- **Job:** tie an upper and a lower frame rail together on each side of a spraying vehicle, so that they bend as one girder.
- **Datum:** underside of the upper rail. The lower rail's top face is 90 mm below it. Both rails are 40 mm wide, on one centreline.
- **Rail walls:** upper 2.5 mm, lower only 1.5 mm.
- **Place:** centred 153 mm behind one 40 mm post and 547 mm ahead of the next.
- **Load:** 5 kN of shear along the rails, shocks included.
- **Surroundings:** outdoors, wet, sprayed with chemicals; the whole frame is coated after joining.
- **Need:** 400 a year.

The tie has to pass 5 kN between two rails 90 mm apart, and the lower one has a thin wall. Half the height gives 5 kN × 45 mm = 225 N·m at each joint.

A sawn length of S235 hollow section, welded all round, needs no tool. I take 120 × 40 × 2.5 mm with the long side along the rails. Stress in the tube is only about 11 MPa, so strength doesn't set the width. The 1.5 mm wall does. Over 120 mm the moment presses on it as a couple of 1.9 kN; a 40 mm tube would press with 5.6 kN.

The 40 mm depth matches the rails, so the side walls stand in line and the load goes into their webs. Both ends are square cuts, 90 mm apart.

The model, in CadQuery:

```python
"""Belly stub. x runs along the rails, z up from the lower rail's top face; the brief's datum, the upper rail's underside, is at z = 90."""

import cadquery as cq

TUBE, DEEP, WALL = 40, 60, 2.5
UNDER_Z = 555  # above the floor, like all heights here; the upper rail's underside is DEEP higher
MAIN_RAIL_Z = UNDER_Z + DEEP
BELLY_TOP = 525
STUB_WIDE = 120


def box_section(wide, high, wall, length):
    outer = cq.Workplane("XY").rect(wide, high).extrude(length).edges("|Z").fillet(2 * wall)
    inner = (
        cq.Workplane("XY")
        .rect(wide - 2 * wall, high - 2 * wall)
        .extrude(length)
        .edges("|Z")
        .fillet(wall)
    )
    return outer.cut(inner)


wide = STUB_WIDE
high = MAIN_RAIL_Z - BELLY_TOP
wall = WALL

result = box_section(wide, TUBE, wall, high)
```
